A gimbal's roll joint turns on this shaft, which also has to let the camera's leads through along its axis. Measured rearward from the front seat of the turning hub, the hub's 5.01 mm bore is 2.3 mm long, two 5 x 9 x 3 mm ball bearings follow at 2.3 to 5.3 and 6.8 to 9.8 mm with a spacer between their inner rings, and an M5 x 0.35 nut, 1.2 mm thick and tightened to 0.3 N m, closes the stack; the hub's seat is 8.8 mm across. A plug of 3 x 1 mm section must pass end-on inside a sleeve of 0.08 mm wall, a finger can push with 20 N at 32.3 mm ahead of the seat, and the yearly need is 6,000.

The plug measures 3.16 mm across its corners, so I bore the shaft 3.8 mm; the sleeve then leaves 3.64 mm. With a 4.99 mm journal the wall is 0.6 mm.

Bending peaks at the front bearing's middle, 36.1 mm behind the push: 20 N x 36.1 mm / 8.1 mm³ = 89 MPa. Aluminium 7075-T6 yields near 500 MPa, so this thin, light tube is enough.

The shaft works as a bolt. A flange of 7.4 mm, 0.5 mm thick, bears on the hub, and the nut pulls hub, inner rings and spacer against it. At 0.3 N m the clamping force is about 300 N, or some 60 MPa at the thread's root.

The shaft is turned from bar, with journal, flange, thread and bore in one chucking, so the flange is square to the journal. The bore flares at the front, where the leads bend into it, and the rear tip tapers to enter the bearings.

The part in FreeCAD (millimetres):

```python
"""Motor shaft. The roll shaft: a hollow bolt through the hub, both inner rings and their spacer. Its nut clamps them all against its flange.

z runs rearward along the shaft; the hub's front seat lies at z = -6.4."""

import FreeCAD as App
import Part
from FreeCAD import Vector

LEAD_IN = 0.3
BEARING_D = 5
BEARING_B = 3
SLIP = 0.01
SHAFT_BORE = 3.8
BORE_FLARE, BORE_CHAMFER, TIP_TAPER = 0.6, 0.2, 0.1
ROLL_BEARING_Z = (-4.1, 0.4)
SHAFT_FLANGE_Z = -6.4
SHAFT_FLANGE_D = 7.4
SHAFT_FLANGE_T = 0.5
NUT_Z = ROLL_BEARING_Z[1] + BEARING_B
NUT_L = 1.2
SHAFT_END = NUT_Z + NUT_L


def journal(shoulder, end):
    """The outline of a bearing's journal from its shoulder, round its tapered tip and into the bore."""
    r, bore = (BEARING_D - SLIP) / 2, SHAFT_BORE / 2
    return [(r, shoulder), (r, end - LEAD_IN), (r - TIP_TAPER, end), (bore + BORE_CHAMFER, end), (bore, end - BORE_CHAMFER)]


front, flange, bore = SHAFT_FLANGE_Z - SHAFT_FLANGE_T, SHAFT_FLANGE_D / 2, SHAFT_BORE / 2
outline = [(bore + BORE_FLARE, front), (flange, front), (flange, SHAFT_FLANGE_Z), *journal(SHAFT_FLANGE_Z, SHAFT_END), (bore, front + BORE_FLARE)]
points = [Vector(x, 0, z) for x, z in outline]
profile = Part.Face(Part.makePolygon(points + points[:1]))
shaft = profile.revolve(Vector(0, 0, 0), Vector(0, 0, 1), 360)

result = shaft
Part.show(result)
```
